- Joins a belt slide's drive housing to the end of its channel base. Datum: base end face, centreline, underside (x, z in mm).
- Base, 186 wide: M5 threads at x ±85.5, z 9 and 42, reached from outside; fixed 5 mm dowels at x ±58.5, z 29.
- Housing, on the outer face, covers x ±44, z 5 to 95. M6 threads at x ±35, z 26 and 60, reachable only from the base side; fixed 5 mm dowels at x ±35, z 43.
- Dowel pitches may differ by 0.1.
- A 40 wide belt passes through, its outer faces at z 79 and 21.
- Two stop pads on the base side, M4 at x ±31, z 73. The carriage comes within 7 mm.
- Grease nipples then reach 4.5 mm past the base end face, within 11 mm of x ±58.5, z 56.
- Belt pull: 3.3 kN toward the base at z 50.
- 600 a year, indoors.

The belt pull presses the housing on the middle of the plate, while the base's walls support it near x ±87. If the walls took it all and the housing didn't stiffen the plate, 1,640 N x 43 mm over the strips above and below the belt's window, together 30 high and 11 thick, gives about 117 MPa, under half the yield of 6061-T6.

The 11 mm also lets both sets of screw heads sink 6.5 mm and leaves 4.5 mm beneath them. The housing's screws are sunk from the base side, the base's from outside.

A 48 x 65 window leaves 4 mm at each side of the belt and about 3 mm below it. For each pair of dowels one hole is reamed and the other is a slot, 5.8 x 5.02, so an error in pitch can't jam the joint.

Two round pockets, 24 across and 5.5 deep, receive the nipples while the pads are squeezed. The pads' M4 threads go right through. Flat work with holes from both faces suits milling from plate, which needs no tooling at this volume.

CAD program (FreeCAD, mm):

```python
"""Drive plate."""

import math
import FreeCAD as App
import Part
from FreeCAD import Vector

CLEAR = {3: 3.4, 4: 4.5, 5: 5.5, 6: 6.6}
COUNTERBORE = {4: 7.5, 5: 9.5, 6: 11}
LEAD_IN = 0.3
REAM_STOCK, REAM_RUN_OUT = 0.2, 1
DOWEL_D = 5
DOWEL_HOLE = 6.5
DOWEL_SLOT = (DOWEL_D + 0.8, DOWEL_D + 0.02)  # the second dowel of base and box stands in a slot of the plate, which takes up the error of pitch
BASE_W, BASE_H = 186, 65
BEVEL_W, BEVEL_H = 3, 8
SEAT_Z = 34
END_SCREW_X = 85.5
END_SCREW_Z = (9, 42)
END_SCREW_SINK = 6.5
END_DOWEL_Z = 29  # under the rails
RAIL_X = 58.5
NIPPLE_Z = 22
PLATE_T, PLATE_H, PLATE_TOP_X = 11, 95, 45
SHOULDER_X, SHOULDER_Z, NOTCH_R = 78, 86, 4.5
WINDOW_W, WINDOW_Z, WINDOW_R = 48, (18, 83), 5.5
PAD_X = 31
PAD_Z = 73
NIPPLE_ROOM_D, NIPPLE_ROOM_DEEP = 24, 5.5  # in the drive plate, for the near nipples while the pads are squeezed
BOX_SCREW_X = 35
BOX_SCREW_Z = (26, 60)
BOX_SCREW_SINK = 6.5
BOX_DOWEL_Z = 43
SIDES = (-1, 1)
END_SCREWS = [(s * END_SCREW_X, z) for s in SIDES for z in END_SCREW_Z]
END_DOWELS = [(s * RAIL_X, END_DOWEL_Z) for s in SIDES]
BOX_SCREWS = [(s * BOX_SCREW_X, z) for s in SIDES for z in BOX_SCREW_Z]
BOX_DOWELS = [(s * BOX_SCREW_X, BOX_DOWEL_Z) for s in SIDES]
PADS = [(s * PAD_X, PAD_Z) for s in SIDES]
NIPPLE_ROOMS = [(s * RAIL_X, SEAT_Z + NIPPLE_Z) for s in SIDES]


def on_face(points, y, way):
    """Places at (x, z) on a face across the travel that looks toward way, each with the direction into the plate."""
    return [(Vector(x, y, z), Vector(0, -way, 0)) for x, z in points]


def tapped(d, depth, point, into):
    return Part.makeCylinder(d / 2, depth, point, into)


def counterbored(d, sink, depth, point, into):
    head = Part.makeCylinder(COUNTERBORE[d] / 2, sink, point, into)
    return head.fuse(Part.makeCylinder(CLEAR[d] / 2, depth, point, into))


def reamed(d, depth, point, into):
    drilled = Part.makeCylinder((round(d) - REAM_STOCK) / 2, depth + REAM_RUN_OUT, point, into)
    bore = Part.makeCylinder(d / 2, depth, point, into)
    lead_in = Part.makeCone(d / 2 + LEAD_IN, d / 2, LEAD_IN, point, into)
    return drilled.multiFuse([bore, lead_in])


def slot(length, width, depth, x, z):
    """A slot along x, from the face at y = 0 into the plate."""
    r = width / 2
    c = (length - width) / 2
    a, b = Vector(x - c, 0, z - r), Vector(x + c, 0, z - r)
    d, e = Vector(x + c, 0, z + r), Vector(x - c, 0, z + r)
    wire = Part.Wire([
        Part.LineSegment(a, b).toShape(),
        Part.Arc(b, Vector(x + c + r, 0, z), d).toShape(),
        Part.LineSegment(d, e).toShape(),
        Part.Arc(e, Vector(x - c - r, 0, z), a).toShape(),
    ])
    return Part.Face(wire).extrude(Vector(0, -depth, 0))


def both_sides(half):
    """An outline from its right half."""
    return half + [(-x, z) for x, z in reversed(half)]


PLATE_OUTLINE = both_sides([(BASE_W / 2 - BEVEL_W, 0), (BASE_W / 2, BEVEL_H), (BASE_W / 2, BASE_H - BEVEL_H), (BASE_W / 2 - BEVEL_W, BASE_H),
                            (SHOULDER_X, BASE_H), (SHOULDER_X, SHOULDER_Z), (PLATE_TOP_X, PLATE_H)])


def plate_blank():
    points = [Vector(x, 0, z) for x, z in PLATE_OUTLINE]
    plate = Part.Face(Part.makePolygon(points + points[:1])).extrude(Vector(0, -PLATE_T, 0))
    notches = [e for e in plate.Edges
               if math.dist((abs(e.CenterOfMass.x), e.CenterOfMass.z), (SHOULDER_X, BASE_H)) < 0.01]
    plate = plate.makeFillet(NOTCH_R, notches)
    tools = [counterbored(5, END_SCREW_SINK, PLATE_T, *place) for place in on_face(END_SCREWS, -PLATE_T, -1)]
    tools += [reamed(DOWEL_D, DOWEL_HOLE, *place) for place in on_face(END_DOWELS[:1], 0, 1)]
    tools.append(slot(*DOWEL_SLOT, DOWEL_HOLE, *END_DOWELS[1]))
    return plate.cut(tools)


plate = plate_blank()

window = Part.makeBox(WINDOW_W, PLATE_T, WINDOW_Z[1] - WINDOW_Z[0], Vector(-WINDOW_W / 2, -PLATE_T, WINDOW_Z[0]))
corners = [e for e in window.Edges if abs(e.CenterOfMass.y + PLATE_T / 2) < 0.01]
# only the edges across the plate have their middle at half its thickness and both ends at one corner
corners = [e for e in corners if abs(e.Vertexes[0].Y - e.Vertexes[1].Y) > PLATE_T / 2]
window = window.makeFillet(WINDOW_R, corners)

tools = [window]
tools += [counterbored(6, BOX_SCREW_SINK, PLATE_T, *place) for place in on_face(BOX_SCREWS, 0, 1)]
tools += [reamed(DOWEL_D, PLATE_T, *place) for place in on_face(BOX_DOWELS[:1], -PLATE_T, -1)]
tools.append(slot(*DOWEL_SLOT, PLATE_T, *BOX_DOWELS[1]))
plate = plate.cut(tools)

slot_rim = [e for e in plate.Edges
            if abs(e.CenterOfMass.y + PLATE_T) < 0.01
            and math.dist((e.CenterOfMass.x, e.CenterOfMass.z), BOX_DOWELS[1]) < DOWEL_D]
plate = plate.makeChamfer(LEAD_IN, slot_rim)

tools = [tapped(4, PLATE_T, *place) for place in on_face(PADS, 0, 1)]
tools += [Part.makeCylinder(NIPPLE_ROOM_D / 2, NIPPLE_ROOM_DEEP, *place) for place in on_face(NIPPLE_ROOMS, 0, 1)]
plate = plate.cut(tools)

result = plate.removeSplitter()
Part.show(result)
```
